A sealed canister for cable joints has a thin 316L stainless tube, 114.3 mm outside, and this part gives its open end something for the cover's screws to pull on. It sits round the tube with its front face 4.8 mm behind the tube's end; a rubber seal fills that gap, and a 4 mm cover lands on the tube. Five M6 x 16 screws of A4-70 stainless, fitted with anti-seize, come through cover and seal on a 138 mm circle about the tube's axis, the first at the top and the rest 72 degrees apart, each pulling 2.4 kN. The fitter reaches them only from the cover's side and opens the joint 20 times in wet, salty soil. Nothing may reach beyond 175 mm across, and 2,000 are needed a year.

With access from one side only, the ring itself must hold the threads. Cover and seal gap take 8.8 mm of each screw and leave 7.2 mm, so a 6 mm plate gives one full diameter of thread with the tip just through.

The ring is laser cut from 316L plate, which welds to the tube and stands the salt. Its 114.7 mm bore slips over raw tube of nominal size with 0.4 mm of play, and a jig can set the 4.8 mm before a fillet weld is run behind it. Welded tube is commonly sold to ±0.75%, though, and at 115.16 mm it would not enter, so each batch of tube must be measured and the bore cut 0.4 mm over the largest. Between each thread and the bore lie 8.65 mm of plate, which keeps the weld clear of the screws. The 154 mm outside leaves 5 mm beyond the threads.

The five M6 holes are drilled and tapped after welding, because the heat would pull finished threads out of place. Stainless screws can seize in stainless threads, so the fitter renews the anti-seize at each opening.

CAD program (CadQuery, mm):

```python
"""Flange ring."""

import cadquery as cq

TUBE_D = 114.3  # DN100 welded tube
FLANGE_D = 154
FLANGE_T = 6  # one diameter of thread
SCREWS, SCREW_PCD = 5, 138
SCREW_D = 6
TUBE_PLAY = 0.4  # across raw tube in a cut hole
FLANGE_BORE = TUBE_D + TUBE_PLAY

result = (
    cq.Workplane("XY")
    .circle(FLANGE_D / 2)
    .circle(FLANGE_BORE / 2)
    .extrude(FLANGE_T)
    .polarArray(SCREW_PCD / 2, 90, 360, SCREWS)
    .circle(SCREW_D / 2)  # tapped M6
    .cutThruAll()
)
```
